Please design the motor pinion for a small geared rotor in a toy. The motor's front face is the datum, heights in mm.

The motor shaft is knurled, 1.0 mm across, and ends at 4.0. A bearing nose, 2.5 mm across, stands 0.5 high round it. The mating gear is acetal: 33 teeth, module 0.3, 20° pressure angle, shifted −0.25, axis 6.63 mm away, teeth from 1.3 to 3.3. It can float up by 0.25 mm. The ratio is 3:1.

The pinion is already on its motor when the gear is lowered in from above by hand, unseen teeth and all. It runs at up to 39,000 rpm with 0.55 N on the teeth, dry. Four go into each toy, 800,000 a year.

Running dry against acetal, an unlike plastic is the safe partner, so the pinion is moulded in nylon 6.

The ratio gives 11 teeth. So few would be undercut at 20°, and a shift of +0.25 thickens their roots. The tip circle is 4.05 mm.

It is 3.5 mm high and covers the gear's teeth through their whole float. The bore is 0.95 mm, a 0.05 mm press on the knurl, with a small lead-in below. At 3.1 mm up it narrows to 0.55 mm, so the shaft's end stops it. That puts the lower face 0.9 mm above the motor, 0.4 mm clear of the bearing nose, without a gauge.

The upper tooth ends carry a 0.6 mm chamfer at 45°, so that the gear finds the mesh as it comes down. The chamfer starts above the gear's highest position, and the full face width stays in mesh.

CAD program (OpenSCAD, mm):

```openscad
// Pinion. Its lower face is at z = 0, which is 0.9 mm above the motor's front face; MOTOR_Z and PINION_Z are heights above the ground under the toy.

$fn = 96;
eps = 0.01;

SLIP = 0.1;
MODULE = 0.3;
PINION_TEETH = 11;
SHIFT = 0.25;
BACKLASH = 0.07;
PRESSURE_ANGLE = 20;
MOTOR_SHAFT_D = 1;
MOTOR_SHAFT_L = 4;
MOTOR_Z = 22.4;
// the pinion is pressed onto the shaft's knurl until its bore bottoms
PINION_Z = 23.3;
PINION_H = 3.5;
PINION_LEAD_IN = 0.6;
PRESS = 0.05;

function polar(radius, angle) = radius * [cos(angle), sin(angle)];

// The involute function, in degrees.
function involute(a) = tan(a) * 180 / PI - a;

// Points on the arc from a through b to c.
function arc(a, b, c, steps = 12) =
    let (
        u = b - a,
        v = c - a,
        d = 2 * (u.x * v.y - u.y * v.x),
        centre = a + [v.y * (u * u) - u.y * (v * v), u.x * (v * v) - v.x * (u * u)] / d,
        p = a - centre,
        q = c - centre,
        sweep = atan2(p.x * q.y - p.y * q.x, p * q)
    )
    [for (i = [0 : steps])
        let (t = sweep * i / steps)
        centre + [p.x * cos(t) - p.y * sin(t), p.x * sin(t) + p.y * cos(t)]];

// A body of revolution about z, from its (radius, height) outline.
module turned(points) {
    rotate_extrude() polygon(points);
}

// An involute spur gear's outline, with one tooth on +x.
module teeth(count, shift) {
    pitch_r = MODULE * count / 2;
    alpha = PRESSURE_ANGLE;
    base_r = pitch_r * cos(alpha);
    tip_r = pitch_r + MODULE * (1 + shift);
    root_r = pitch_r - MODULE * (1.25 - shift);
    thickness = MODULE * (PI / 2 + 2 * shift * tan(alpha)) - BACKLASH / 2;
    half = function(r) thickness / (2 * pitch_r) * 180 / PI
        + involute(alpha) - involute(acos(min(base_r / r, 1)));
    start_r = max(base_r, root_r);
    mid_r = (start_r + tip_r) / 2;

    polygon([
        for (k = [0 : count - 1])
            let (a = 360 * k / count)
            each concat(
                root_r < start_r ? [polar(root_r, a - half(root_r))] : [],
                arc(polar(start_r, a - half(start_r)),
                    polar(mid_r, a - half(mid_r)),
                    polar(tip_r, a - half(tip_r))),
                arc(polar(tip_r, a + half(tip_r)),
                    polar(mid_r, a + half(mid_r)),
                    polar(start_r, a + half(start_r))),
                root_r < start_r ? [polar(root_r, a + half(root_r))] : []
            )
    ]);
}

// The upper ends of its teeth are chamfered, so that the gear finds the mesh as it is dropped in.
module pinion() {
    bore_r = (MOTOR_SHAFT_D - PRESS) / 2;
    stop = MOTOR_Z + MOTOR_SHAFT_L - PINION_Z;
    tip_r = MODULE * (PINION_TEETH / 2 + 1 + SHIFT);

    difference() {
        linear_extrude(PINION_H) teeth(PINION_TEETH, SHIFT);
        turned([
            [tip_r + SLIP, PINION_H - PINION_LEAD_IN - SLIP],
            [tip_r + SLIP, PINION_H + eps],
            [tip_r - PINION_LEAD_IN - eps, PINION_H + eps]
        ]);
        turned([
            [0, -eps],
            [bore_r + 0.12, -eps],
            [bore_r + 0.12, 0],
            [bore_r, 0.3],
            [bore_r, stop],
            [bore_r - 0.2, stop],
            [bore_r - 0.2, PINION_H + eps],
            [0, PINION_H + eps]
        ]);
    }
}

pinion();
```
